We need the floor and both ends of a watertight body for a robot that crawls on solar panels; 200 a year. Measure from the robot's middle, at glass level. Separate side walls close it at y = ±212, cross bars stand at x = ±318 from z = 109 to 149, and a deck lands at z = 181 with M5 screws at x = ±305, y = ±90.

Inside, two 5 kg batteries stand on the floor, and 52 mm gearboxes lie across at x = ±215, z = 42.5. M4 fixings hold the battery cradles and the electrics. Keep everything 8 mm off the glass, and let the tracks, which reach x = ±257 with a radius of 42.5, meet a step first. Each end needs one M16 and two M12 cable glands, sheltered from spray, and two riveted latch catches. Add an aerial, a vent, a charging socket and a drain.

Every seam can leak, so floor, ends and end rims are one strip of 2 mm 5052 sheet, 424 mm wide, laser-cut and folded. Only its two long edges are left for the walls to be welded to.

Each end takes five bends, made from the outside in. The floor is 10 mm above the glass to x = ±228, then a 45° ramp rises 40 mm, which stays behind the front of the tracks for any step up to 35 mm. The gearbox clears the floor by 4.5 mm and the ramp by 4.2, which leaves room for a weld bead.

At z = 106 the end steps out to x = ±317, 1 mm short of the cross bar. The glands sit in the upright below that step, so it shelters them. A 22 mm rim folds inward at the top as a flat seat for the deck. Holes of 4 mm take self-clinching studs and 6.4 mm ones clinch nuts, so no screw passes through the floor. The drain is in the front ramp.

The model, in FreeCAD:

```python
"""Floor tray. Floor, ends and end rims of the tub in one strip; a wall is welded to each edge."""

import math
import FreeCAD as App
import Part
from FreeCAD import Vector

CLINCH_HOLE = 6.4
STUD_HOLE = 4
RIVET_HOLE = 3.1
BOTH = (-1, 1)
BODY_X, BODY_Y = 318, 214  # half length; half width between the side plates
FLOOR_Z, WELL_X, SHELF_Z, RAMP = 10, 268, 106, 40  # the tub's stepped ends; the tracks meet a step before its 45 degree ramps do
RAMP_X = WELL_X - RAMP
DECK_Z = 182.5
TRAY_T, SKIN_T = 2, 1.5
TUB_X, TUB_Y = BODY_X - 1, BODY_Y - TRAY_T  # the welded tub ends 1 short of the cross bars; half width inside it
RIM_Z, RIM_W = DECK_Z - SKIN_T, 22  # its flat rim
END_RIM_BOLTS = [(305, y) for y in (-90, 90)]
GLAND_Z, HEAD_GLAND_Y, SENSOR_GLAND_Y, M12_HOLE, M16_HOLE = 86, 120, 172, 12.3, 16.3
AERIAL_Y, VENT_Y, CHARGE_Y, PORTS_Z, AERIAL_HOLE = 60, -60, 60, 163, 6.5  # in the tub's end walls
DRAIN_Y, DRAIN_RISE = -60, 12  # a screw at the foot of the front ramp
LATCH_Y = 140
KEEPER_Z = 161.5
KEEPER_RIVETS = (-6, 6)
PACK_Y = 80
CHEEK_STUD_X = 117
CHEEK_STUD_Y = 45
INSIDE_Z = FLOOR_Z + TRAY_T
PILLARS = [(140, -117), (218, -117), (174, 10), (140, 122), (174, 122)]
CHEEK_STUDS = [(sx * CHEEK_STUD_X, s * PACK_Y + e * CHEEK_STUD_Y) for sx in BOTH for s in BOTH for e in BOTH]
STUDS = CHEEK_STUDS + [(s * x, s * y) for s in BOTH for x, y in PILLARS]
X, Y, Z = Vector(1, 0, 0), Vector(0, 1, 0), Vector(0, 0, 1)
SIDES = [180, 0]  # right track and rear end, left track and front end


def turned(vector, angle):
    """The vector turned about Z."""
    return App.Rotation(Z, angle).multVec(vector)


def strip_path(start, heading, steps, t):
    """Stations (point, heading) along one face of a folded strip; the metal lies to the left. A step is a flat's length or (angle, inside radius)."""
    stations = [(start, heading)]
    for step in steps:
        point, heading = stations[-1]
        ahead, left = turned(X, heading), turned(Y, heading)
        if isinstance(step, tuple):
            arm = left * (step[1] + t if step[0] > 0 else -step[1])
            stations.append((point + arm - turned(arm, step[0]), heading + step[0]))
        else:
            stations.append((point + ahead * step, heading))
    return stations


def folded(start, heading, steps, t):
    """Section of a folded strip."""
    stations = strip_path(start, heading, steps, t)
    sides = []
    for off in (0, t):
        edges = []
        for step, (p, h), (q, k) in zip(steps, stations, stations[1:]):
            a, b = p + turned(Y, h) * off, q + turned(Y, k) * off
            if isinstance(step, tuple):
                m, g = strip_path(p, h, [(step[0] / 2, step[1])], t)[-1]
                edges.append(Part.Arc(a, m + turned(Y, g) * off, b).toShape())
            else:
                edges.append(Part.LineSegment(a, b).toShape())
        sides.append(edges)
    first, last = [Part.LineSegment(p, p + turned(Y, h) * t).toShape() for p, h in (stations[0], stations[-1])]
    return Part.Face(Part.Wire([*sides[0], last, *sides[1][::-1], first]))


def sunk(point, way, d, depth):
    """Cutter for a hole from point into a face that looks along way."""
    return Part.makeCylinder(d / 2, depth, point, way * -1)


HEAD_GLAND = Vector(WELL_X, HEAD_GLAND_Y, GLAND_Z)
SENSOR_GLANDS = [Vector(WELL_X, s * SENSOR_GLAND_Y, GLAND_Z) for s in BOTH]
KEEPERS = [Vector(TUB_X, s * LATCH_Y, KEEPER_Z) for s in BOTH]
AERIAL, VENT, CHARGE = Vector(-TUB_X, AERIAL_Y, PORTS_Z), Vector(TUB_X, VENT_Y, PORTS_Z), Vector(TUB_X, CHARGE_Y, PORTS_Z)
DRAIN = Vector(RAMP_X + DRAIN_RISE, DRAIN_Y, FLOOR_Z + DRAIN_RISE)

t, bend = TRAY_T, 2 * TRAY_T
knee = bend * math.tan(math.radians(45 / 2))
end = [(45, t), RAMP * math.sqrt(2) - 2 * knee, (45, t), SHELF_Z - FLOOR_Z - RAMP - knee - t, (-90, t), TUB_X - WELL_X - bend - t, (90, t),
       RIM_Z - SHELF_Z - 2 * bend, (90, t), RIM_W - bend]
section = folded(Vector(RIM_W - TUB_X, RIM_Z, 0), 180, [*end[::-1], 2 * (RAMP_X - knee), *end], t)
section.rotate(Vector(0, 0, 0), X, 90)
section.translate(Vector(0, -TUB_Y, 0))
tray = section.extrude(Vector(0, 2 * TUB_Y, 0))

end_holes = [sunk(Vector(x, y, RIM_Z), Z, CLINCH_HOLE, t) for x, y in END_RIM_BOLTS]
end_holes.append(sunk(HEAD_GLAND, X, M16_HOLE, t))
end_holes += [sunk(place, X, M12_HOLE, t) for place in SENSOR_GLANDS]
end_holes += [sunk(place + Vector(0, y, 0), X, RIVET_HOLE, t) for place in KEEPERS for y in KEEPER_RIVETS]

holes = [hole.rotated(Vector(0, 0, 0), Z, side) for side in SIDES for hole in end_holes]
for place, way, d in ((AERIAL, X * -1, AERIAL_HOLE), (VENT, X, M12_HOLE), (CHARGE, X, M16_HOLE), (DRAIN, X - Z, CLINCH_HOLE)):
    holes.append(sunk(place, way, d, t))
holes += [sunk(Vector(x, y, INSIDE_Z), Z, STUD_HOLE, t) for x, y in STUDS]

result = tray.cut(holes)
Part.show(result)
```
